- Holds one removable landing leg on the flank of a drone. In mm: x from the aircraft's middle, y fore and aft, z from the ground.
- Flank: at x 76.5 where z is 401, leaning in by 2° as it rises. Four M3 screws at y ±20, z 374.5 and 393, into metal behind the wall. The wall ends at z 369; the belly pan below it can be notched.
- Leg: 22 mm tube. Its axis starts at x 233, z 17.5 and leans inward by 23°; its top lies 381 up the axis. Sprung 6 mm buttons stand out fore and aft, 360 up.
- A bought M4 thumb lever, 14 long, clamps the leg by hand. It screws into a flanged heat-set insert, M4 x 6, which needs a 5 mm hole.
- A battery slides past above z 401.
- Landing: 170 N upward at the leg's foot, or at worst 206 mm fore or aft of it; or at the foot with 50 N of drag along the ground.
- Wet, -20 to 45 °C; 600 a year.

The foot lies 156 mm outside the flank, so landing turns the socket with 170 x 0.156 = 26.5 N m. It tips about its top edge, near z 400, and the two lower screws take about 480 N each. If 50 N of drag pulls the foot outward, that adds 50 x 0.4 = 20 N m, and they take about 850 N each. The flange is therefore 6 mm thick, thickens toward the barrel, and has a rib between the lower screws.

There is little height under the battery. The barrel, 28 mm across with a 3 mm wall, therefore runs down past the wall's edge into the belly's notch. It grips 37 mm of the leg.

Its mouth has a 22 mm slit that ends in a round hole, so that it closes under the thumb lever without tearing. The button holes are dished for a fingertip.

Moulded PA6-GF30 gives barrel, ears and flange in one piece, and 600 a year repay the tool. A slide forms the bore, thick corners are cored from the back, and the screw holes are drilled. I estimate 80 MPa at worst, which a drop test must confirm.

The part in build123d (millimetres):

```python
"""Leg socket."""

import math
from collections import namedtuple
from build123d import *

DRAFT, CORE_DRAFT = 1, 0.6
CLEAR_M3 = 3.4
CLEAR_M4 = 4.5
DIHEDRAL = 2
FRONT_ROOT = (66, -135, 416)
FRONT_HEADING = -24
REAR_ROOT = (62, 113, 382)
REAR_HEADING = 34
DECK_Z = 401
HALF_W = 76.5
NOSE_Y = -159.5
TAIL_Y = 134
KEEL_SEAM_Z = 369.3
TRACK = 466
SPLAY = 23
LEG_D = 22
LEG_TOP = 381
CAP_D = 35
SOCKET_MOUTH, SOCKET_D, SOCKET_WEB, SOCKET_SKIRT, BUTTON_AT, BUTTON_D = 344, 28, 367.5, 374.5, 360, 6
SOCKET_CAP = 2.5
BRIDGE_Y, SOCKET_ROWS, FLANGE_T, FLANGE_W = (-20, 20), (374.5, 393), 6, 54
FLANGE_BLEND, SCREW_WELL, SOCKET_RIB = ((350, 7.5), (DECK_Z + 2, 2.7)), 10, (390, 393)  # height and rise of the blend from flange to barrel; a rib ties the lower screws
SOCKET_CORES, SOCKET_CORE_D = [(13, 358, 3.5), (16, 363, 5), (17.5, 367, 4), (16.5, 384, 3.5), (11.5, 395, 4.5)], 3.5  # y, z and depth of the blind holes in the flange's thick corners
BUTTON_BOSS = 14
BUTTON_DISH = 12.6
SLIT_END_D = 3.5
SOCKET_HOLES = [(y, z) for y in BRIDGE_Y for z in SOCKET_ROWS]
EAR_X, EAR_R, EAR_W, EAR_BACK, SLIT_W, SLIT_L = 18, 5, 14, 6, 2, 22
Bore = namedtuple("Bore", "at along d depth tap tap_depth sink ream", defaults=(0, 0, 0, 0))


def sin(angle):
    return math.sin(math.radians(angle))


def cos(angle):
    return math.cos(math.radians(angle))


def tan(angle):
    return math.tan(math.radians(angle))


def both(points):
    """Points on the left and their mirror images, once round."""
    return [*points, *((-p[0], *p[1:]) for p in reversed(points))]


def corners(x0, x1, y0, y1):
    return [(x1, y0), (x1, y1), (x0, y1), (x0, y0)]


def inset(points, by):
    """An anticlockwise polygon with its sides moved in, all alike or each by its own amount (side k ends at point k)."""
    sides = []
    for k, b in enumerate(points):
        a = points[k - 1]
        length = math.dist(a[:2], b[:2])
        nx, ny = (b[1] - a[1]) / length, (a[0] - b[0]) / length
        sides.append((nx, ny, nx * a[0] + ny * a[1] - (by[k] if isinstance(by, list) else by)))
    return [((c * e - b * f) / (a * e - b * d), (a * f - c * d) / (a * e - b * d)) for (a, b, c), (d, e, f) in zip(sides, sides[1:] + sides[:1])]


def outline(points, radius=0, plane=Plane.XY):
    """A polygon with round corners; a third number gives a corner its own radius."""
    marks = []
    for k, point in enumerate(points):
        p, r = Vector(*point[:2]), point[2] if len(point) > 2 else radius
        a, b = ((Vector(*points[j % len(points)][:2]) - p).normalized() for j in (k - 1, k + 1))
        half = a.get_angle(b) / 2
        marks.append((p + a * (r / tan(half)), p + (a + b).normalized() * (r / sin(half) - r), p + b * (r / tan(half))) if r else (p, None, p))
    edges = []
    for (start, middle, end), following in zip(marks, marks[1:] + marks[:1]):
        if middle is not None:
            edges.append(Edge.make_three_point_arc(start, middle, end))
        if (following[0] - end).length > 1e-6:
            edges.append(Edge.make_line(end, following[0]))
    return plane.from_local_coords(Face(Wire(edges)))


def prism(points, z0, z1, radius=0, plane=Plane.XY):
    return Solid.extrude(outline(points, radius, plane.offset(z0)), plane.z_dir * (z1 - z0))


def block(x0, x1, y0, y1, z0, z1, radius=0):
    return prism(corners(*sorted((x0, x1)), *sorted((y0, y1))), z0, z1, radius)


def tapered(points, z0, z1, radius=0, draft=DRAFT, plane=Plane.XY):
    """An anticlockwise outline at z0, drawn toward z1 and narrowing by the draft."""
    solid = Solid.extrude_taper(outline(points, radius), (0, 0, abs(z1 - z0)), draft)
    return plane.offset(z0).from_local_coords(solid if z1 > z0 else solid.mirror(Plane.XY))


def rod(a, b, d):
    run = Vector(b) - Vector(a)
    return Solid.make_cylinder(d / 2, run.length, Plane(Vector(a), z_dir=run))


def peg(root, tip, d, draft=CORE_DRAFT):
    """A moulded boss or core pin, d across at its tip."""
    run = Vector(tip) - Vector(root)
    return Solid.make_cone(d / 2 + run.length * tan(draft), d / 2, run.length, Plane(Vector(root), z_dir=run))


def turned(profile, at=(0, 0, 0), along=(0, 0, 1)):
    """A profile of (radius, height) points revolved about an axis."""
    return Plane(Vector(at), z_dir=Vector(along)).from_local_coords(Solid.revolve(outline(profile, plane=Plane.XZ), 360, Axis.Z))


def bored(holes):
    """What drills, reamers, taps and countersinks take out."""
    solids = []
    for h in holes:
        r, core = (h.tap or h.ream or h.d) / 2, (h.ream or h.d) / 2
        mouth = [(h.sink / 2, -0.5), (h.sink / 2, 0), (r, h.sink / 2 - r)] if h.sink else [(r, -0.5)]
        thread = [(r, h.tap_depth), (core, h.tap_depth)] if h.tap else []
        solids.append(turned([(0, -0.5), *mouth, *thread, (core, h.depth), (0, h.depth + core / tan(59))], h.at, h.along))
    return solids


def spot(place, x=0, y=0, z=0):
    return tuple((place * Pos(x, y, z)).position)


def way(place, x=0, y=0, z=0):
    return tuple(Vector(spot(place, x, y, z)) - place.position)


DOWN = (0, 0, -1)
AFT = (0, 1, 0)
SIDE, FRONT = Plane.YZ, Plane.XZ  # sketches of (y, z) drawn toward +x, and of (x, z) drawn toward -y
LEG = Pos(TRACK / 2, 0, CAP_D / 2) * Rot(0, -SPLAY, 0)
FLANK_WALL = Pos(HALF_W, 0, DECK_Z) * Rot(0, -DIHEDRAL, 0) * Pos(0, 0, -DECK_Z)


def hinge_wall(root, heading, x=None, y=None):
    """The point at that x or y, at the deck's height, of the wall on which an arm stands."""
    reach = root[0] * cos(heading) + root[1] * sin(heading) + (root[2] - DECK_Z) * tan(DIHEDRAL)
    return (x, (reach - x * cos(heading)) / sin(heading)) if y is None else ((reach - y * sin(heading)) / cos(heading), y)


HULL = both([hinge_wall(FRONT_ROOT, FRONT_HEADING, y=NOSE_Y), hinge_wall(FRONT_ROOT, FRONT_HEADING, x=HALF_W),
             hinge_wall(REAR_ROOT, REAR_HEADING, x=HALF_W), hinge_wall(REAR_ROOT, REAR_HEADING, y=TAIL_Y)])


def hull(z, wall=0):
    return inset(HULL, (z - DECK_Z) * tan(DIHEDRAL) + wall / cos(DIHEDRAL))


def clamp_ears(z, back):
    """The two ears of a slit collar, still joined; the clamp screw lies along y at height z, and a gusset runs back from the mouth."""
    with BuildPart() as ears:
        with BuildSketch(FRONT):
            with Locations((EAR_X, z)):
                Circle(EAR_R)
            add(outline([(x, z + back * h) for x, h in ((9, -EAR_R - 0.6), (EAR_X + 0.3, 0.01 - EAR_R), (EAR_X + 1.8, EAR_R - 0.35), (9, EAR_R + 3.8))][::back]))
        extrude(amount=EAR_W, both=True)
        add(prism([(EAR_X + x, side * (EAR_W / 2 - x * tan(CORE_DRAFT))) for x, side in ((-12, -1), (9, -1), (9, 1), (-12, 1))], z - 15, z + 15), mode=Mode.INTERSECT)
    return ears.part


def clamp_slit(mouth, end):
    return prism([(5, -SLIT_W / 2 + 0.1), (30, -SLIT_W / 2 - 0.2), (30, SLIT_W / 2 + 0.2), (5, SLIT_W / 2 - 0.1)], mouth, end)


def clamp_holes(place, z, side):
    """Clearance through the lever's ear, and the insert's seat in the other."""
    return [Bore(spot(place, EAR_X, y * EAR_W / 2, z), way(place, y=-y), d, EAR_W / 2 - 0.6) for y, d in ((side, CLEAR_M4), (-side, 5))]


SOCKET_EAR = SOCKET_MOUTH + EAR_BACK
SOCKET_BORES = [*clamp_holes(LEG, SOCKET_EAR, 1), *(Bore(spot(LEG, 0, -side * 15, BUTTON_AT), (0, side, 0), BUTTON_D + 0.2, 8, sink=BUTTON_DISH) for side in (1, -1)),  # dished for a fingertip
                Bore(spot(LEG, SOCKET_D / 2, 0, SOCKET_MOUTH + SLIT_L), way(LEG, x=-1), SLIT_END_D, 4),
                *(Bore(spot(FLANK_WALL, FLANGE_T, y, z), way(FLANK_WALL, x=-1), CLEAR_M3, FLANGE_T + 1.5) for y, z in SOCKET_HOLES)]


def inboard(out=0):
    """All that lies inside the chassis's left flank, or within out of it."""
    knee = KEEL_SEAM_Z - 1.5
    return prism([(0, 200), (hull(knee)[2][0] + out, 200), (hull(knee)[2][0] + out, knee), (hull(500)[2][0] + out, 500), (0, 500)], -90, 90, plane=FRONT)


def socket_barrel(play=0):
    """Round the leg's top, at its full wall; with play: the notch for it in the belly."""
    return rod(spot(LEG, z=SOCKET_MOUTH), spot(LEG, z=LEG_TOP + SOCKET_CAP + 10 * play), SOCKET_D + 2 * play)


def under_web():
    return LEG * prism([(2, 300), (2, SOCKET_WEB), (-58, SOCKET_WEB + 60 * tan(DRAFT)), (-58, 300)], -60, 60, plane=FRONT)


def socket_flange():
    """Its face rises toward the barrel, and its skirt runs out into the barrel's web."""
    r, half, top = SOCKET_D / 2, FLANGE_W / 2, LEG_TOP + 32
    sections = [both([(half + 3, -1), (half + 3, FLANGE_T), (half - 7, FLANGE_T, 12), (r - 4, FLANGE_T + rise)]) for _, rise in FLANGE_BLEND]
    with BuildPart() as flange:
        loft([FLANK_WALL * outline(section, plane=Plane((0, 0, z), x_dir=AFT, z_dir=DOWN)) for section, (z, _) in zip(sections, FLANGE_BLEND)], ruled=True)
        add(LEG * tapered(both([(r + 0.5, SOCKET_WEB - 1), (r + 2.5, SOCKET_SKIRT, 7), (half + 0.4, SOCKET_SKIRT, 4), (half - 0.4, top, 4)]), -20, 20, draft=1.5, plane=SIDE), mode=Mode.INTERSECT)
        for y, z in SOCKET_HOLES:
            seat = Vector(spot(FLANK_WALL, FLANGE_T, y, z - 0.5))
            add(peg(seat + way(LEG, x=12), seat - way(LEG, x=3), SCREW_WELL) - FLANK_WALL * block(-9, FLANGE_T, -half, half, z - 9, z + 9), mode=Mode.SUBTRACT)
    return flange.part


def leg_socket_moulding():
    """In the left socket's place on the chassis. A landing 206 mm fore or aft of the leg's foot, or with 50 N of drag, stresses it to an estimated 80 MPa at most."""
    r, floor = SOCKET_D / 2, LEG_TOP + SOCKET_CAP
    with BuildPart() as socket:
        # The barrel, and its web back to the flange
        add([LEG * prism([(1, 0.15 - r), (1, r - 0.15), (-30, r + 2), (-30, -r - 2)], SOCKET_WEB, 430), socket_flange()])
        add(under_web(), mode=Mode.SUBTRACT)
        add(rod(spot(LEG, z=SOCKET_MOUTH), spot(LEG, z=430), SOCKET_D))
        add([inboard(), prism([(0, DECK_Z + 2), (130, DECK_Z - 3), (130, 460), (0, 460)], -40, 40, plane=FRONT)], mode=Mode.SUBTRACT)
        add([socket_barrel(), LEG * clamp_ears(SOCKET_EAR, 1), rod(spot(LEG, 0, -15, BUTTON_AT), spot(LEG, 0, 15, BUTTON_AT), BUTTON_BOSS)])
        add(LEG * turned([(0, SOCKET_MOUTH - 1), (LEG_D / 2 + 1.5, SOCKET_MOUTH - 1), (LEG_D / 2 + 0.05, SOCKET_MOUTH + 0.5), (LEG_D / 2 + 0.05, LEG_TOP), (0, LEG_TOP)]), mode=Mode.SUBTRACT)
        add(LEG * clamp_slit(SOCKET_MOUTH - 1, SOCKET_MOUTH + SLIT_L), mode=Mode.SUBTRACT)
        # Cored out from the back
        add([peg(Vector(seat) - way(LEG, x=9), seat, SOCKET_CORE_D) for side in (1, -1) for seat in (spot(FLANK_WALL, deep, side * y, z) for y, z, deep in SOCKET_CORES)], mode=Mode.SUBTRACT)
        with BuildPart(mode=Mode.SUBTRACT):
            add(LEG * prism([(r - 3, -r + 3.8, r - 4.4), (r - 3, r - 3.8, r - 4.4), (-30, r + 2), (-30, -r - 2)], LEG_TOP, 430))
            add([LEG * prism([(20, high + 0.3), (-40, high - 0.4), (-40, low + 0.4), (20, low - 0.3)], -40, 40, plane=FRONT) for low, high in ((LEG_TOP - 1, floor + 1.5), SOCKET_RIB)], mode=Mode.SUBTRACT)
            add(prism([(0, DECK_Z - 1), (130, DECK_Z - 7), (130, 460), (0, 460)], -40, 40, plane=FRONT), mode=Mode.SUBTRACT)
    return socket.part


with BuildPart() as socket:
    add(leg_socket_moulding())
    add(bored(SOCKET_BORES), mode=Mode.SUBTRACT)

result = socket.part
```
